A robotic teaching hand turns on a drum-shaped wrist, and this part closes the drum's upper half over two gears; 20 are needed a year. Heights count from the housing's flat deck, x and y from the drum's centre: the deck's outline is an oval of 63.4 x 48.4 mm, a rotating hub of 18.3 mm diameter rises at x = -4 and needs a bearing above its gear, and a thrust washer (19 x 27 mm) lies at height 40.5 and presses down with up to 643 N. The gears, 24.1 mm across at x = -4 and 15.1 mm at x = 13.4, end at height 36.3; the smaller has an 8.7 mm stub up to 39.0 that also needs guiding. A servo ear, 20 mm wide and 2.5 thick, lies on the deck out to x = 30.6. The other ear has two screws at x = -21.4, y = ±5, with 5.5 mm heads up to height 4.9. A line guide 20.6 mm high also stands on the deck, and this part centres it: its front follows an oval of 58.2 x 43.2 mm, which narrows to 54.9 x 41.7 mm at the guide's top. The housing has three slots for tabs, 10.6 mm wide, from 2.5 to 7.3 mm inside the deck's outline at (±17.3, 21.9) and (-31.7, 0), each with a hole for a 2.5 mm screw 7 mm below the deck. The cover must come off for service, with no fixings visible from the front (-y).

The roof has to be a bearing and a thrust face at once, so it is the thick part: 6.4 mm, recessed over the gears to 3.9 mm. The wheel's recess opens into the pinion's over a seventh of its edge; along the rest the washer's load shears the roof with 643 N / (0.86 x π x 25.2 x 3.9) = 2.4 MPa, which printed PLA carries.

I print it upside down on the roof. Both bores then stand upright, and the hub's is drilled to 18.5 mm for 0.2 mm of play. The stub's bore is blind, 9 mm across, and leaves 1.2 mm of roof.

The side wall is about 2.5 mm and follows the deck's oval. Its inner face stands 0.1 mm off the line guide's front, and so centres the guide. A notch 2.8 mm high clears the servo's ear by 0.3 mm, so the cover seats on the deck alone.

Three tabs reach 11 mm down inside the housing and take radial screws, two at the back and one at the side. Their tips are bevelled to find their way in.

CAD program (FreeCAD, mm):

```python
"""Wrist cover, upright as fitted; the housing's deck, from which the brief counts heights, is at z = 222."""

import FreeCAD as App
import Part
from FreeCAD import Vector
from math import copysign, cos, radians, sin

PLAY, LEAD_IN = 0.3, 0.4  # between printed faces that move; chamfer at the mouth of a bore
FULL = 2.5  # how full the ovals are: 2 is an ellipse
PILOT = {2.2: 1.7, 2.5: 1.9, 2.9: 2.3, 3: 2.3}  # for screws that cut their own thread
DRUM_TOP, DRUM_EDGE = 262.5, 1.2
DECK_Z = 222
DRUM_WALL = 2.5
DRUM_ROWS = {DECK_Z: (31.7, 24.2), DRUM_TOP: (28.5, 22.5)}  # half width, half depth
ROOF_T, TAB_W, TAB_T, TAB_H, TAB_SCREW_Z, TAB_ANGLES = 6.4, 10, 4.5, 11, 215, (62, 118, 180)
SERVO_L = 40.4
SERVO_W = 20
SERVO_AXIS = 10.1
SERVO_EAR_T = 2.5
SERVO_HOLES = (49.5, 10)
MODULE = 1.125
PINION_TEETH = 11
WHEEL_TEETH = 20
SHIFT = 0.3
ROLL_X = -4
GEAR_TOP = 258.3
PINION_X = ROLL_X + MODULE * (PINION_TEETH + WHEEL_TEETH) / 2
SERVO_X = PINION_X + SERVO_AXIS - SERVO_L / 2
HUB_D = 18.3
BEARING_PLAY = 0.2
PINION_STUB_D = 8.7
PINION_STUB_H = 2.7


def block(xs, ys, zs, place=App.Placement()):
    sizes = [b - a for a, b in (xs, ys, zs)]
    box = Part.makeBox(*sizes, Vector(xs[0], ys[0], zs[0]))
    return box.transformed(place.toMatrix())


def rod(start, end, d, end_d=None):
    """A cylinder from start to end, or a cone if end_d is given."""
    run = end - start
    if end_d is None:
        return Part.makeCylinder(d / 2, run.Length, start, run)
    return Part.makeCone(d / 2, end_d / 2, run.Length, start, run)


def bore(start, end, d, lead=LEAD_IN):
    """A hole with a lead-in at its start."""
    along = (end - start).normalize()
    mouth = rod(start - along * 0.1, start + along * (lead + 0.1), d + 2 * lead + 0.2, d - 0.2)
    return rod(start, end, d).fuse(mouth)


def oval_point(a, b, angle):
    c, s = cos(radians(angle)), sin(radians(angle))
    return a * copysign(abs(c) ** (2 / FULL), c), b * copysign(abs(s) ** (2 / FULL), s)


def oval_ray(a, b, angle):
    """Where the ray at that angle meets the oval, once the oval is scaled to a circle."""
    c, s = cos(radians(angle)), sin(radians(angle))
    reach = (abs(c) ** FULL + abs(s) ** FULL) ** (-1 / FULL)
    return a * c * reach, b * s * reach


def oval(a, b, z, seam=1):
    """A closed wire; seam is the number of the knot where it starts."""
    curve = Part.BSplineCurve()
    curve.interpolate(Points=[Vector(*oval_ray(a, b, 90 + 15 * k), z) for k in range(24)], PeriodicFlag=True)
    if seam != 1:
        curve.setOrigin(seam)
    return Part.Wire(curve.toShape())


def drum(z, inset=0, level=None, seam=1):
    a, b = DRUM_ROWS[z]
    return oval(a - inset, b - inset, z if level is None else level, seam)


def tab_place(angle):
    """On the drum's skin at a closing screw, z outward and y up."""
    a, b = DRUM_ROWS[DECK_Z]
    x, y = oval_point(a, b, angle)
    normal = Vector(copysign(abs(x / a) ** (FULL - 1) / a, x), copysign(abs(y / b) ** (FULL - 1) / b, y), 0).normalize()
    up = Vector(0, 0, 1)
    return App.Placement(Vector(x, y, TAB_SCREW_Z), App.Rotation(up.cross(normal), up, normal, "ZXY"))


def tabs(low, high, envelope):
    """The cover's three tabs between two heights, trimmed to the envelope."""
    return [
        block((-TAB_W / 2, TAB_W / 2), (low - TAB_SCREW_Z, high - TAB_SCREW_Z), (-DRUM_WALL - TAB_T, 0), tab_place(angle)).common(envelope)
        for angle in TAB_ANGLES
    ]


SERVO_SCREWS = [(SERVO_X - SERVO_HOLES[0] / 2, side * SERVO_HOLES[1] / 2) for side in (-1, 1)]  # the cover traps the other ear

ceiling, floor = DRUM_TOP - ROOF_T, GEAR_TOP + PLAY
cover = Part.makeLoft([drum(DECK_Z), drum(DRUM_TOP, -0.1, DRUM_TOP - DRUM_EDGE), drum(DRUM_TOP, DRUM_EDGE)], True, True)
# the cavity's seam, at knot 7, lies behind the tab at 180 degrees
cover = cover.cut(Part.makeLoft([drum(DECK_Z, DRUM_WALL, seam=7), drum(DRUM_TOP, DRUM_WALL - 0.5, ceiling, seam=7)], True, True))

upper = Part.makeLoft([drum(DECK_Z, 1), drum(DRUM_TOP, 0.5, ceiling)], True, True)
lower = Part.Face(drum(DECK_Z, DRUM_WALL + 0.1, DECK_Z - TAB_H)).extrude(Vector(0, 0, TAB_H))
for tab in tabs(DECK_Z, ceiling, upper) + tabs(DECK_Z - TAB_H, DECK_Z, lower):
    cover = cover.fuse(tab)
cover = cover.removeSplitter()

cover = cover.cut(block((SERVO_X, 40), (-SERVO_W / 2 - PLAY, SERVO_W / 2 + PLAY), (DECK_Z, DECK_Z + SERVO_EAR_T + PLAY)))  # the servo's outer ear lies in this notch
for x, y in SERVO_SCREWS:
    cover = cover.cut(rod(Vector(x, y, DECK_Z), Vector(x, y, DECK_Z + 6), 6.4))
for x, teeth, shift in ((ROLL_X, WHEEL_TEETH, -SHIFT), (PINION_X, PINION_TEETH, SHIFT)):  # the gears' upper ends
    cover = cover.cut(rod(Vector(x, 0, ceiling), Vector(x, 0, floor), MODULE * (teeth + 2 * shift + 3)))
cover = cover.cut(bore(Vector(ROLL_X, 0, floor), Vector(ROLL_X, 0, DRUM_TOP), HUB_D + BEARING_PLAY))
cover = cover.cut(bore(Vector(PINION_X, 0, floor), Vector(PINION_X, 0, floor + PINION_STUB_H), PINION_STUB_D + PLAY))
for angle in TAB_ANGLES:
    place, tip = tab_place(angle), DECK_Z - TAB_H - TAB_SCREW_Z
    cover = cover.cut(rod(place.multVec(Vector(0, 0, -2)), place.multVec(Vector(0, 0, -9)), PILOT[2.5]))
    lead_in = [(tip - 0.5, -DRUM_WALL - 1.5), (tip - 0.5, 0.5 - DRUM_WALL), (tip + 1.5, 0.5 - DRUM_WALL)]
    points = [Vector(-TAB_W / 2 - 1, y, z) for y, z in lead_in]
    wedge = Part.Face(Part.makePolygon(points + points[:1])).extrude(Vector(TAB_W + 2, 0, 0))
    cover = cover.cut(wedge.transformed(place.toMatrix()))

result = cover.removeSplitter()
Part.show(result)
```
